This is the fixed part of a small sliding latch, set flush in the top of a drone's soft foam hatch. Distances run forward from the edge of the body behind the hatch, which ends 0.6 mm short of it, and down from the hatch's top.

A bolt slides inside, 5 mm forward to open. Its flat bridge is 20.5 mm wide and 2 mm thick. A 5 mm square post, centred 7.5 mm forward, joins it through the top to a thumb slider, 20 mm wide, that lies on the outside. The slider also has a 5 mm wide key pointing down, with its front face 15.5 mm forward. From 1 to 3 mm forward, a web about 10 mm wide runs from the bridge down to 15.5 mm, out through the housing's underside into a deeper recess of the hatch. The bolt's nose points rearward from this web, 6 to 15.5 mm down.

A 5 mm spring lies 4.25 mm down, from 13 to 29.5 mm forward. It pushes with 3.3 N at rest and 6.7 N at full travel. The housing must guide it and stop the bolt at both ends of its travel.

Room in the hatch: 28 mm wide, 35 mm long, 9 mm deep. It lives in full sun. Yearly need: 2,000.

Sun on the outer face decides the plastic: ASA keeps its strength and colour outdoors, and moulds well in thin walls.

The housing is a shallow box, 24 mm wide, about 30 mm long and 7 mm deep, open below and at the rear. The core can therefore run straight out, and the bolt goes in from below. Walls are 1.5 mm, the front one 1.4 mm, with 1° of draft. The front wall takes the spring's 6.7 N.

One slot in the top does both stops. It is 5.4 mm wide and runs from 5 to 20.5 mm forward. At rest the post lies against its rear end. After 5 mm the key's front face reaches the other end. No separate stop is needed.

Two ribs, 11 mm long, form a channel 5.6 to 5.9 mm wide for the 5 mm spring, so it can't buckle sideways. The rear face stands 0.6 mm ahead of the body's edge, in line with the hatch, which keeps it from rubbing on the body.

The model, in CadQuery:

```python
"""Latch housing."""

import math
import cadquery as cq

SLIDE = 0.2  # play on each side of the post and key in the slot
DRAFT = 1.5
HATCH_GAP = 0.6
LATCH_W = 24
LATCH_L = 31
LATCH_H = 7
LATCH_WALL = 1.5
LATCH_TRAVEL = 5
POST, POST_Y, KEY_Y = 5, -7.5, -13  # the bolt's post and the slider's key
SPRING_D = 5


def block(xs, ys, zs):
    """A box between two values on each axis."""
    size = [abs(b - a) for a, b in (xs, ys, zs)]
    return cq.Workplane("XY").box(*size, centered=False).translate((min(xs), min(ys), min(zs)))


def rounded(width, length, radius):
    """A rectangle with rounded corners."""
    return cq.Sketch().rect(width, length).vertices().fillet(radius)


def pocket(at, size, floor, mouth, radius=1):
    """A drafted solid, here a rib, that has the given size at the height floor and widens up or down to the height mouth."""
    depth = abs(mouth - floor)
    grow = depth * math.tan(math.radians(DRAFT))
    return (
        cq.Workplane(cq.Plane((*at, mouth), (1, 0, 0), (0, 0, floor - mouth)))
        .placeSketch(rounded(size[0] + 2 * grow, size[1] + 2 * grow, radius + grow))
        .extrude(depth, taper=DRAFT)
    )


inner = LATCH_W - 2 * LATCH_WALL
base = cq.Workplane("XY", origin=(0, 0, -LATCH_H))
housing = base.placeSketch(rounded(LATCH_W, 2 * LATCH_L, 2)).extrude(LATCH_H, taper=1)
room = base.placeSketch(rounded(inner, 2 * (LATCH_L - LATCH_WALL) + 0.2, 0.7)).extrude(
    LATCH_H - LATCH_WALL, taper=1
)
# everything beyond the slightly leaning open end
beyond = (
    cq.Workplane("YZ")
    .polyline(
        [
            (-HATCH_GAP + 0.02, -LATCH_H - 1),
            (LATCH_L + 1, -LATCH_H - 1),
            (LATCH_L + 1, 1),
            (-HATCH_GAP - 0.02 * (LATCH_H + 1), 1),
        ]
    )
    .close()
    .extrude(LATCH_W, both=True)
)
housing = housing.cut(room).cut(beyond)
for side in (-1, 1):  # the spring's channel
    housing = housing.union(
        pocket((side * (SPRING_D / 2 + 1), 6.5 - LATCH_L), (1.1, 11), -LATCH_H, -1, 0.3)
    )
front, back = KEY_Y - POST / 2 - LATCH_TRAVEL, POST_Y + POST / 2  # the slot's ends stop the bolt
housing = housing.cut(block((-POST / 2 - SLIDE, POST / 2 + SLIDE), (front, back), (-2, 1)))

result = housing
```
